A wall panelboard's interior is clamped to its box at four M10 studs. At each stud we need a flat piece that presses on the front of the interior's steel pan. The pan has an 11 mm hole at the upper studs and an open notch 12 mm wide at the lower ones.

A threaded hub, 29 mm in diameter, will be welded on the front of your piece. Its locating spigot is 17.8 mm in diameter and 2 mm long, and must not touch the pan. The installer tightens the pair to 10 Nm from the front, with only a screwdriver whose shaft is 4 mm thick, often in a cramped corner. Indoor, dry. We use 8,000 a year.

The piece must spread the clamp force over a hole or an open notch, and let a screwdriver turn it. I use a disc 52 mm in diameter, which reaches well past the 12 mm notch on both sides.

Six slots 4.5 mm wide take the 4 mm shaft, so a new grip comes round every 60°. They run in from the rim to 16 mm from the axis, clear of the 29 mm hub. The shaft is a lever that only the slot holds. With the hand 150 mm from the axis, 10 Nm takes 10 / 0.15 = 67 N, and at the middle of the slot's straight sides, 22 mm out, that makes a moment of 67 x 0.128 = 8.6 Nm. These sides are 7.7 mm long and 2.5 thick. The shaft presses on the outer half of one and the inner half of the other, with centres 3.85 mm apart, so each takes about 8.6 / 0.00385 = 2,200 N, or 230 MPa. DC01 can yield at that, so the edges may dent, but its tensile strength is at least 270 MPa and they hold.

The bore is 18 mm, 0.2 over the spigot. The thickness of 2.5 mm keeps the 2 mm spigot 0.5 short of the pan.

At 8,000 a year a die pays: the disc is pierced, slotted and blanked from DC01 strip. It is zinc plated after the hub is welded on.

The part in OpenSCAD (millimetres):

```openscad
// Notched disc.

$fn = 96;

PLATE = 2.5;  // pan and what stands on it
DISC_D = 52;
DISC_BORE = 18;
DISC_SLOT = 4.5;
DISC_SLOT_ROOT = 16;
DISC_SLOTS = 6;
d = DISC_D;
bore = DISC_BORE;
slot = DISC_SLOT;
thick = PLATE;

// Slot with round ends, centred, its overall length along x
module slot_overall(length, width) {
    hull()
        for (side = [-1, 1])
            translate([side * (length - width) / 2, 0])
                circle(d = width);
}

module wheel() {
    linear_extrude(height = thick)
        difference() {
            circle(d = d);
            circle(d = bore);
            for (i = [0 : DISC_SLOTS - 1])
                rotate(i * 360 / DISC_SLOTS)
                    translate([d / 2, 0])
                        slot_overall(d - 2 * DISC_SLOT_ROOT, slot);
        }
}

wheel();
```
